- Adjustable stop between the folding blade of a clutch lever and its base; it carries the squeeze of the hand.
- Distances are along the rod from the hinge axis, outboard positive. The rod's axis passes 17.5 mm from the hinge.
- Inboard tip: from +0.5 mm (shortest reach) to −11.5 mm (longest).
- It pushes on a hard flat pad, 3.6 mm across, with up to 1.78 kN. The pad leans 24.5° one way at the shortest reach and 13.6° the other way at the longest, about the hinge's direction. Side loads there: 710 and 380 N.
- Guided by a 6.2 mm bore; a lug holds it from 3.8 to 9.8 mm.
- A captive nut, M6 × 0.75, threaded from 13.2 to 19.3 mm, moves it.
- A fixed screw tip, 2.5 mm across at 24 mm, points in parallel to the hinge and reaches to 2 mm from the rod's axis. It must stop rotation and outward travel, but take no squeeze.
- The bore ends at 38.6 mm in a 118° drill point, 6 mm across.
- Outdoors; 2,000 a year.

Contact pressure shapes the nose. A spherical 4 mm tip would see over 6,000 MPa, so I crown it in one plane only. It then bears along a line of about 3.3 mm at 2,200 MPa, which calls for a hardened nose. The material is 420 stainless steel, turned and threaded from tempered bar. The bar is tempered to 800 MPa and yields at about 600, so a line pressure of some 1,100 MPa would start to flatten it, half of what the nose meets. The first 4 mm are therefore induction hardened to at least 50 HRC after threading, which takes a 420 with 0.3% carbon or more. There the steel yields at about 1,350 MPa, and flattening starts only at some 2,400.

The line contact must stay parallel to the hinge. A track 2.6 mm wide and 1.4 mm deep, riding on the screw's tip, keeps it so. The track is 15 mm long: 12 for travel, 2.5 for the tip and 0.5 spare. The coned tail therefore seats in the drill point before the track's end can load the screw.

A plain land runs up to 11.5 mm from the tip, so at the shortest reach smooth steel takes the 710 N in the lug. At the longest reach the thread is in the lug. There 380 N on a 15 mm arm bends a 5.1 mm core; with the thrust that makes about 520 MPa.

The part in FreeCAD (millimetres):

```python
"""Push rod.

The origin is its inboard tip, which lies at NOSE_X from the hinge axis as drawn.
Z runs outboard along the rod, and Y is parallel to the hinge.
The first 4 mm are induction hardened to at least 50 HRC after threading.
"""

from math import radians, tan
import FreeCAD as App
import Part
from FreeCAD import Vector

ROD_D = 6
ROD_IN = 1.5
ROD_OUT = 10.5
NOSE_X, NOSE_R, NOSE_D, NOSE_L = -1, 4, 4.6, 4.5  # the nose is crowned in the XZ plane only, and bears on the pad along a line
ROD_L = 39
TAIL_D = 3
POINT_ANGLE = 118
TRACK_W, TRACK_DEPTH, TRACK_CHAMFER, TRACK_SPARE = 2.6, 1.4, 0.5, 0.5  # the tail seats before the track ends
KEY_X = 24
DOG_D = 2.5
ROD_TRAVEL = ROD_IN + ROD_OUT
POINT_SLOPE = tan(radians(90 - POINT_ANGLE / 2))
TAIL_L = (ROD_D - TAIL_D) / 2 * POINT_SLOPE
TRACK_L = ROD_TRAVEL + DOG_D + TRACK_SPARE
TRACK_AT = KEY_X + DOG_D / 2 - NOSE_X + ROD_OUT - TRACK_L / 2

profile = Part.makePolygon([
    Vector(0, 0, 0),
    Vector(NOSE_D / 2, 0, 0),
    Vector(ROD_D / 2, 0, NOSE_L),
    Vector(ROD_D / 2, 0, ROD_L - TAIL_L),
    Vector(TAIL_D / 2, 0, ROD_L),
    Vector(0, 0, ROD_L),
    Vector(0, 0, 0),
])
rod = Part.Face(profile).revolve(Vector(0, 0, 0), Vector(0, 0, 1), 360)

crown_start = Vector(-NOSE_R, -ROD_D, NOSE_R)
crown_end = Vector(NOSE_R, -ROD_D, NOSE_R)
crown_arc = Part.Arc(crown_start, Vector(0, -ROD_D, 0), crown_end).toShape()
crown_sides = Part.makePolygon([
    crown_end,
    Vector(NOSE_R, -ROD_D, ROD_L + NOSE_R),
    Vector(-NOSE_R, -ROD_D, ROD_L + NOSE_R),
    crown_start,
])
crown = Part.Face(Part.Wire([crown_arc] + crown_sides.Edges)).extrude(Vector(0, 2 * ROD_D, 0))

# centres of the round track ends
span = TRACK_L - TRACK_W
z1 = TRACK_AT - span / 2
z2 = TRACK_AT + span / 2

floor_y = TRACK_DEPTH - ROD_D / 2
track = Part.makeBox(TRACK_W, ROD_D, span, Vector(-TRACK_W / 2, floor_y - ROD_D, z1)).multiFuse([
    Part.makeCylinder(TRACK_W / 2, ROD_D, Vector(0, floor_y, z), Vector(0, -1, 0)) for z in (z1, z2)
]).removeSplitter()

# the 45 degree flare starts clear of the rod and ends inside the track
outer_y = -ROD_D / 2 - TRACK_CHAMFER
inner_y = -ROD_D / 2 + 2 * TRACK_CHAMFER
outer_r = TRACK_W / 2 + 2 * TRACK_CHAMFER
inner_r = TRACK_W / 2 - TRACK_CHAMFER
flare = Part.makePolygon([
    Vector(-outer_r, outer_y, z1),
    Vector(outer_r, outer_y, z1),
    Vector(inner_r, inner_y, z1),
    Vector(-inner_r, inner_y, z1),
    Vector(-outer_r, outer_y, z1),
])
track_chamfer = Part.Face(flare).extrude(Vector(0, 0, span)).multiFuse([
    Part.makeCone(outer_r, inner_r, inner_y - outer_y, Vector(0, outer_y, z), Vector(0, 1, 0)) for z in (z1, z2)
]).removeSplitter()

result = rod.common(crown).cut(track).cut(track_chamfer).removeSplitter()
Part.show(result)
```
